This plate holds a damp cloth under the tail of a cleaning robot and comes off by hand. Measure from the middle of the wheel axle: x across, y rearward, z from the ground.

The bin's underside is flat at z 13, with a 2 mm floor. It has two slots for fastening, x 83.2 to 85.6 on each side, 10.5 mm long, centred at y 116.5. Water drips from nozzles at x 0 and ±60, y 116.5, z 11.5. They are in the pump's cover, which hangs 1.5 mm below the bin's underside over x ±76, y 108.5 to 124.5, and on the right, at x 46.5 to 61.5, back to y 139. Its two screw heads, at x ±72, y 116.5, reach down to z 9.8. A finger recess 48 mm wide at the rear must stay reachable.

The cloth is 2 mm thick and presses on the floor with 2 to 4 N. It is held by hook tape, 10 or 20 mm wide and 0.8 mm thick, and must stay flat when the robot backs. Bars 5 mm high come from the front. Keep within x ±125, behind y 40, and within 168 mm of the centre. 200,000 a year.

Wiping width is what counts, so the plate is 236 mm wide and follows the robot's round tail at 163.8 mm radius. It is moulded in ABS, 2 mm thick, with its underside at z 2 to leave room for the cloth. A rim up to z 9 stiffens it. Ribs that reach the bin's underside pass the pressure on.

The front 19 mm rise at 30° as a ski, to about z 11, so a 5 mm bar slides under. The cloth runs up it. Seats 0.8 mm deep sink the tapes: one on the ski, a wide one behind it, and two along the rear edge against peeling in reverse.

Three funnels lead the drops through to the cloth. Two snap arms, 11 mm long and 1.5 mm thick, have barbs of 0.7 mm. With 0.1 mm of play in the slots, these hook 0.6 mm over the bin's floor: 1.5 × 1.5 × 0.6 / 11² = 1.1 % strain. Their 45° ramps let go at a pull. Windows below them form the barbs without slides. The rim is cut down at the finger recess.

CAD program (build123d, mm):

```python
"""Mop plate. The origin is the brief's, but +y is forward here, so the brief's y 116.5 is -116.5; +x is the robot's right."""

import math
from build123d import *

WALL = 2
DRAFT, TALL_DRAFT, SHUT_DRAFT = 1, 0.6, 3  # ribs and bosses, tall walls, steel that shuts on steel
SIDES = (1, -1)  # right, left
Z_FLOOR = 13
Z_INSIDE = Z_FLOOR + WALL
R_BIN = 161.4
DUST_BACK, TANK_FRONT = -108, -125
CHANNEL_Y = (DUST_BACK - WALL + TANK_FRONT + WALL) / 2
NOZZLE_X = (-60, 0, 60)
PUMP_COVER_T = 1.5
R_MOP, MOP_HALF, MOP_RIM, MOP_CLIP_X = 163.8, 118, 9, 32
MOP_FRONT, CLOTH, MOP_SNAP_X, TAPE, TAPE_Y = -50, 2, 84, (220, 20, 0.8), -90
SKI_Y, SKI_BEND, SKI_CLOTH, SKI_TAPE = -69, (30, 10), 13.5, (TAPE[0], 10, TAPE[2])  # the plate's front rises as a ski, and the cloth runs up it
REAR_TAPE, REAR_TAPE_R, REAR_TAPE_ANGLE = (70, *SKI_TAPE[1:]), 152, 19  # two strips hold the cloth's rear edge when the robot backs
MOP_SNAP = (10, 1.5, 0.7)


def lean(height, angle=TALL_DRAFT):
    return height * math.tan(math.radians(angle))


def polar(r, angle, centre=(0, 0)):
    return centre[0] + r * math.cos(math.radians(angle)), centre[1] + r * math.sin(math.radians(angle))


def centred(size):
    return -size[0] / 2, size[0] / 2, -size[1] / 2, size[1] / 2


def pair(*solids):
    return [*solids, *(s.mirror(Plane.YZ) for s in solids)]


def drafted(outline, z0, z1, angle=DRAFT):
    """An outline, full size at z0, extruded to z1 with its sides leaning in."""
    with BuildPart() as feature:
        extrude(outline.moved(Location((0, 0, z0))), z1 - z0, dir=(0, 0, 1))
        if angle:
            draft([f for f in feature.faces() if abs(f.normal_at().Z) < 0.01], Plane((0, 0, z0), z_dir=(0, 0, z1 - z0)), angle)
    return feature.part


def shape(points):
    with BuildSketch() as outline:
        with BuildLine():
            Polyline(*points, close=True)
        make_face()
    return outline.sketch


def prism_x(points, x0, x1):
    """A side view of (y, z), extruded across the robot."""
    return Plane.YZ * drafted(shape(points), x0, x1, 0)


def block(x0, x1, y0, y1, z0, z1, r=0, angle=DRAFT):
    """A wall, rib or pocket with corner radius r."""
    with BuildSketch() as outline:
        with Locations(((x0 + x1) / 2, (y0 + y1) / 2)):
            Rectangle(abs(x1 - x0), abs(y1 - y0))
        if r:
            fillet(outline.vertices(), r)
    return drafted(outline.sketch, z0, z1, angle)


def box(x0, x1, y0, y1, z0, z1, r=0):
    return block(x0, x1, y0, y1, z0, z1, r, 0)


def cone(x, y, d, z0, z1, angle=DRAFT):
    """A boss or round pocket, d across at z0."""
    base, high = Plane((x, y, z0), x_dir=(1, 0, 0), z_dir=(0, 0, z1 - z0)), abs(z1 - z0)
    return Solid.make_cone(d / 2, d / 2 - lean(high, angle), high, base) if angle else Solid.make_cylinder(d / 2, high, base)


def round_z(solid, angles):
    return [solid.rotate(Axis.Z, a) for a in angles]


def strip_profile(thickness, steps):
    """Side view of a bent strip whose underside starts at the origin; steps are lengths and (angle, inner radius)."""
    with BuildSketch() as side:
        with BuildLine():
            for up in (0, thickness):
                at, way = (0, up), 0
                for step in steps:
                    if isinstance(step, tuple):
                        angle, inner = step
                        r = inner + (thickness - up if angle > 0 else up)
                        at, way = tuple(JernArc(at, polar(1, way), r, angle) @ 1)[:2], way + angle
                    else:
                        at = tuple(Line(at, polar(step, way, at)) @ 1)[:2]
                end = (end, at) if up else at
            Line((0, 0), (0, thickness))
            Line(*end)
        make_face()
    return side.sketch


def snap_arm(snap, z0, z1):
    """An arm from x = 0 to its thickness, standing on z0, whose barb at +x catches on z1."""
    width, thick, barb = snap
    side = [(-0.25, z0), (thick + barb, z0), (thick + barb, z1 + barb + 0.3), (thick - 0.1, z1 + 2.4), (0.05, z1 + 2.4)]
    with BuildPart() as arm:
        add(Plane.XZ * drafted(shape(side), -width, width, 0))
        add(block(-5, 5, -width / 2, width / 2, z0, z1 + 3), mode=Mode.INTERSECT)
    return arm.part


def snap_window(snap, z0, z1):
    """The opening under a barb at z1, through which the mould forms its ramp of 45 degrees; a pull lets go."""
    (width, thick, _), top = snap, z1 + 1.1
    side = [(thick - lean(z1 - z0), z0), (thick, z1 - 0.1), (thick + 1.2, top), (thick + 1.2 + lean(top - z0, SHUT_DRAFT), z0)]
    return (Plane.XZ * drafted(shape(side), -width, width, 0)) & block(-5, 9, -width / 2 - 0.3, width / 2 + 0.3, top + 1, z0, angle=-SHUT_DRAFT)


Z_PUMP_COVER = Z_FLOOR - PUMP_COVER_T


def mop_outline(inset, front=MOP_FRONT):
    with BuildSketch() as outline:
        Circle(R_MOP - inset)
        add(shape([(inset - MOP_HALF, -170), (MOP_HALF - inset, -170), (MOP_HALF - inset, front), (inset - MOP_HALF, front)]), mode=Mode.INTERSECT)
        fillet(outline.vertices().group_by(Axis.Y)[0], 4 - inset)
    return outline.sketch


def ski(z, thick, length, half):
    """A layer of the ski, whose underside starts at z."""
    angle, radius = SKI_BEND
    return Plane.YZ * drafted(Pos(SKI_Y, z) * strip_profile(thick, [(angle, radius + CLOTH - z - thick), length]), -half, half, 0)


def under_ski():
    return ski(CLOTH - 12, 12, 24, MOP_HALF + 5)


SKI_FACE = Pos(0, SKI_Y, CLOTH + SKI_BEND[1]) * Rot(SKI_BEND[0], 0, 0) * Pos(0, SKI_CLOTH / 2, -SKI_BEND[1])
REAR_TAPES = [Rot(0, 0, side * REAR_TAPE_ANGLE) * Pos(0, -REAR_TAPE_R, CLOTH) for side in SIDES]


def mop_snap_places():
    return [Location((side * MOP_SNAP_X, CHANNEL_Y, 0), (0, 0, 90 - 90 * side)) for side in SIDES]


def mop_windows():
    return [place * snap_window(MOP_SNAP, CLOTH, Z_INSIDE + 0.05) for place in mop_snap_places()]


def tape_seat(length, width, thick):
    return box(*centred((length + 0.6, width + 0.6)), 0, thick)


deck, (length, width, thick) = CLOTH + WALL, SKI_TAPE
seat = [(way * (width / 2 + 0.3 + out), thick - out) for way, out in ((-1, 1), (-1, 0), (1, 0), (1, 1))]
with BuildPart() as plate:
    add(drafted(mop_outline(0), CLOTH, MOP_RIM))
    add([drafted(mop_outline(1.9), MOP_RIM, deck), block(3.5 - MOP_CLIP_X, MOP_CLIP_X - 3.5, -170, -150, MOP_RIM, deck + 1)], mode=Mode.SUBTRACT)
    add(round_z(block(R_BIN - 1.6, R_MOP - 1, -3, 3, deck, Z_FLOOR), [-90 + side * math.degrees(math.asin(MOP_CLIP_X / R_BIN)) for side in SIDES]))
    # ski, ribs, water funnels, snaps and the seats of the hook tapes
    add(drafted(mop_outline(0), CLOTH, Z_FLOOR - 0.2) & ski(CLOTH, WALL, 24, MOP_HALF + 5))
    add([*pair(*(block(43.2, 44.8, y0, y1, deck, Z_FLOOR) for y0, y1 in ((-150, TANK_FRONT - 1), (DUST_BACK + 1, MOP_FRONT - 2)))), block(1 - MOP_HALF, MOP_HALF - 1, -104.7, -103.3, deck, MOP_RIM - 0.5)])
    add([*(cone(x, CHANNEL_Y, 7.6, deck, Z_PUMP_COVER - 0.3) for x in NOZZLE_X), *(place * snap_arm(MOP_SNAP, deck, Z_INSIDE + 0.05) for place in mop_snap_places())])
    add([*(cone(x, CHANNEL_Y, 4.4, Z_FLOOR, CLOTH) for x in NOZZLE_X), *mop_windows(), under_ski(), SKI_FACE * prism_x(seat, -length / 2 - 0.3, length / 2 + 0.3),
         Pos(0, TAPE_Y, CLOTH) * tape_seat(*TAPE), *(place * tape_seat(*REAR_TAPE) for place in REAR_TAPES)], mode=Mode.SUBTRACT)

result = plate.part
```
